The lower half of a 91 mm square instrument case must pass a 92 mm square panel cutout and stay wired while the upper half lifts off at mid height. Measured back from the panel's front face, it carries a front plate's foot at 22 mm (4 mm left, 18 mm right of centre), boards on 58 × 38 and 64 × 54 mm patterns centred at 58 and 187 mm, a 0.9 kg transformer on 55 × 58 mm and two 188 mm wall rails, all centred at 118 mm, and a rear plate at 226 mm, screwed 37 mm either side, 7 and 33 mm below mid height. In each wall, 32.5 mm below mid height, a clamp 3.4 mm wide enters at 21 to 23 mm, hooks forward to 13 mm and pulls back with 250 N at 53.5 mm, which the 98 mm square plastic bezel must not mainly carry; a mains plug adds 50 N, 0.6 kg is allowed, and 500 are made yearly.

The clamps pull with 500 N together, and the bezel is plastic, so the steel itself has to stop on the panel. A lip 64 mm wide is bent down from the floor, its rear face level with the panel's front. It ends 48.9 mm below the axis, just inside the bezel's outline.

The part is laser cut and bent from 1 mm steel, then powder coated. It weighs about 0.33 kg; 2 mm sheet would exceed the 0.6 kg allowed. Each wall has two slots of 13 × 4 mm. The front one lets the 10 mm hook in, and the rear one's end carries 250 N / (3.4 × 1 mm) = 74 MPa.

Floor holes of 3 and 4.2 mm take clinched studs and standoffs. These end flush underneath, where the cutout leaves only 0.5 mm a side. At the rear, 14 mm tabs turn in from the walls to take the rear plate. Cut-away corners separate them from the floor. How they bear the plug's 50 N is to be tested.

CAD program (CadQuery, mm):

```python
"""Chassis. The origin is on the case's axis, at mid height, 8 mm in front of the panel's front face; y runs back and z up."""

import math

import cadquery as cq

CASE = 91
DEPTH = 236
SHEET = 1
BEND_R = 1
SEAM = 0.6
SHELL_Y = 3.5
SLOT, SLOT_YS, SLOT_Z = (13, 4), (33, 55), -32.5  # for the panel clamps
STOP_W = 64
STOP_H = 4.4
TAB = 14
TAB_Z = -42
RELIEF = 2
LIP_W = 84
CLINCH_HOLE = 4.2
STUD_HOLE = 3
BEZEL_T = 8
REAR_T = 2
FOOT_STUDS = [(-4, 30), (18, 30)]
MAIN_Y = 66
MAIN_PITCH = (58, 38)
HV_Y = 195
HV_PITCH = (64, 54)
LIMB = 22
STACK = 30
CORE_Y = 126
LEG = LIMB / 2
CORE_W = 6 * LEG
CORE_H = 5 * LEG
CORE_BOLTS = (CORE_W - LEG, CORE_H - LEG)
FRAME_STUD = 14
REAR_SCREWS = [(x, z) for x in (-37, 37) for z in (-33, -7)]
HALF = CASE / 2
REAR_Y = DEPTH - REAR_T


def corners(pitch, y=0):
    return [(i * pitch[0] / 2, y + j * pitch[1] / 2) for j in (-1, 1) for i in (-1, 1)]


MAIN_POSTS, HV_POSTS = corners(MAIN_PITCH, MAIN_Y), corners(HV_PITCH, HV_Y)
STUDS = FOOT_STUDS + corners((CORE_BOLTS[0], STACK + 2 * FRAME_STUD), CORE_Y)

outer = BEND_R + SHEET
root = REAR_Y - outer
inner_mid, outer_mid = BEND_R * math.sqrt(0.5), outer * math.sqrt(0.5)

# The lower half of the case's square tube
chassis = (
    cq.Workplane("XY", origin=(0, SHELL_Y, -HALF))
    .box(CASE, DEPTH - SHELL_Y, HALF - SEAM / 2, centered=(True, False, False))
    .edges("|Y and <Z")
    .fillet(outer)
    .faces(">Z or <Y or >Y")
    .shell(-SHEET)
)

# Clamp slots, and the side walls cut back at the rear
slots = (
    cq.Workplane("YZ")
    .pushPoints([(y, SLOT_Z) for y in SLOT_YS])
    .rect(*SLOT)
    .extrude(HALF, both=True)
)
rear_opening = cq.Workplane("XY", origin=(0, root, TAB_Z)).box(
    CASE, TAB, HALF, centered=(True, False, False)
)
lip_corners = (
    cq.Workplane("XY", origin=(0, root - SHEET, TAB_Z - TAB))
    .rarray(CASE, 1, 2, 1)
    .box(CASE - LIP_W, TAB, TAB, centered=(True, False, False))
)
chassis = chassis.cut(slots).cut(rear_opening).cut(lip_corners)

# Rear tabs, bent in from the side walls
bend_x = HALF - outer
tab = (
    cq.Workplane("XY", origin=(0, 0, TAB_Z))
    .moveTo(HALF - TAB, REAR_Y)
    .lineTo(bend_x, REAR_Y)
    .threePointArc((bend_x + outer_mid, root + outer_mid), (HALF, root))
    .lineTo(HALF - SHEET, root)
    .threePointArc((bend_x + inner_mid, root + inner_mid), (bend_x, REAR_Y - SHEET))
    .lineTo(HALF - TAB, REAR_Y - SHEET)
    .close()
    .extrude(-TAB_Z - SEAM / 2)
)
chassis = chassis.union(tab).union(tab.mirror("YZ"))

# Holes for the rear screws, the posts and the studs
rear_holes = (
    cq.Workplane("XZ", origin=(0, DEPTH, 0))
    .pushPoints(REAR_SCREWS)
    .circle(CLINCH_HOLE / 2)
    .extrude(TAB)
)
post_holes = (
    cq.Workplane("XY")
    .pushPoints(MAIN_POSTS + HV_POSTS)
    .circle(CLINCH_HOLE / 2)
    .extrude(-CASE)
)
stud_holes = cq.Workplane("XY").pushPoints(STUDS).circle(STUD_HOLE / 2).extrude(-CASE)
chassis = chassis.cut(rear_holes).cut(post_holes).cut(stud_holes)

# The stop, bent down from the front of the floor
notch = cq.Workplane("XY", origin=(0, 0, -HALF)).box(
    STOP_W + 2 * SHEET, 2 * (BEZEL_T + RELIEF), SHEET, centered=(True, True, False)
)
stop_y, floor_z = BEZEL_T - SHEET, SHEET - HALF
bend_y, bend_z = stop_y + outer, floor_z - outer
stop = (
    cq.Workplane("YZ")
    .moveTo(BEZEL_T + RELIEF, floor_z)
    .lineTo(bend_y, floor_z)
    .threePointArc((bend_y - outer_mid, bend_z + outer_mid), (stop_y, bend_z))
    .lineTo(stop_y, floor_z - STOP_H)
    .lineTo(BEZEL_T, floor_z - STOP_H)
    .lineTo(BEZEL_T, bend_z)
    .threePointArc((bend_y - inner_mid, bend_z + inner_mid), (bend_y, -HALF))
    .lineTo(BEZEL_T + RELIEF, -HALF)
    .close()
    .extrude(STOP_W / 2, both=True)
)

result = chassis.cut(notch).union(stop)
```
